The driven lower wheel of a band saw runs on a fixed axle, held in a tubular boss welded into the frame. Distances are from the boss's front face.

- The wheel turns on two 6203 bearings (17 x 40 x 12 mm) with a 12 mm spacer between them. This 36 mm stack lies from 12 to 48 mm in front.
- The boss's bore is 20.1 mm for the first 6 mm, then 22.5 mm to its open rear end at 110 mm. The space behind is free.
- Four M8 set screws, 100 mm behind the front face, must be able to swing the axle 0.7 degrees each way to align the wheel.
- The tensioned blade pulls the wheel upward with up to 1,764 N, 30 mm in front. The belt pulls mainly downward, close to the boss.
- The axle must not turn or creep forward.
- Dry, dusty rooms; 1,500 a year.

This axle is a cantilever that must also tilt slightly. Every surface is round, so it is turned from C45 bar and blackened.

The 19.96 mm shank pivots in the boss's short land. Behind that it has 1.27 mm of room all round, which the four screws use to swing it. Bending peaks in the land: 1,764 N x 33 mm on 19.96 mm diameter gives 75 MPa, far below the yield of C45.

A 24 mm collar, 12 mm long, sets the wheel's distance. Its front supports the bearing's inner ring without touching the outer one, and its rear bears on the boss. An M16 thread at the tail draws it there. The thread starts 3 mm inside the boss, so the nut cannot run out of thread before it clamps.

The bearing seat is 35.8 mm long, 0.2 mm less than the stack. A washer under a screw in the M8 end hole therefore presses on the inner ring and not on the axle's end.

The model, in build123d:

```python
"""Lower axle, from the collar's front face, which stands 12 in front of the boss; z runs forward."""

from math import radians, sin, tan
from build123d import *

BLADE_Y = -92
JOURNAL, AXLE_SHOULDER_Y, AXLE_COLLAR, AXLE_TAP, AXLE_THREAD = 35.8, BLADE_Y + 18, 24, 18, 26
BOSS_FRONT = -62
BOSS_BACK = 48
AXLE_D = 19.96
ROLLER_R = 13
ROLLER_W = 8


def outline(plane, corners):
    """A closed sketch through corners (u, v) or (u, v, radius)."""
    points, ends = [Vector(c[0], c[1]) for c in corners], []
    with BuildSketch(plane, mode=Mode.PRIVATE) as sketch:
        with BuildLine():
            for k, (corner, p) in enumerate(zip(corners, points)):
                r = corner[2] if len(corner) > 2 else 0
                back, on = (points[k - 1] - p).normalized(), (points[(k + 1) % len(points)] - p).normalized()
                half = radians(back.get_angle(on)) / 2
                ends.append((p + back * (r / tan(half)), p + on * (r / tan(half))))
                if r:
                    ThreePointArc(ends[k][0], p + (back + on).normalized() * (r / sin(half) - r), ends[k][1])
            for k in range(len(ends)):
                if (ends[k - 1][1] - ends[k][0]).length > 1e-6:
                    Line(ends[k - 1][1], ends[k][0])
        make_face()
    return sketch.sketch


def turned(profile, mode=Mode.ADD):
    """Corners (r, z) revolved about z."""
    revolve(outline(Plane.XZ, profile), Axis.Z, mode=mode)


BEARINGS = {"6203": (17, 40, 12), "6001": (12, 28, 8), "6000": (10, 2 * ROLLER_R, ROLLER_W)}


def shank(d, length, lead=0.5):
    return [(0, -length), (d / 2 - lead, -length), (d / 2, lead - length)]


def axle_journal(collar):
    """A collar that ends at z = 0, and on it the seat of two 6203 bearings, tapped M8."""
    r, seat = AXLE_COLLAR / 2, BEARINGS["6203"][0] / 2
    return [(r - 0.5, collar), (r, collar + 0.5), (r, -0.5), (r - 0.5, 0), (seat, 0), (seat, JOURNAL - 1), (seat - 0.5, JOURNAL),
            (4, JOURNAL), (4, JOURNAL - AXLE_TAP), (0, JOURNAL - AXLE_TAP)]


collar, neck = AXLE_SHOULDER_Y - BOSS_FRONT, AXLE_SHOULDER_Y - BOSS_BACK + 3
with BuildPart() as p:
    turned([*shank(16, AXLE_THREAD - neck, 1.3), (8, neck), (9.5, neck), (AXLE_D / 2, neck + 1), (AXLE_D / 2, collar), *axle_journal(collar)])

result = p.part
```
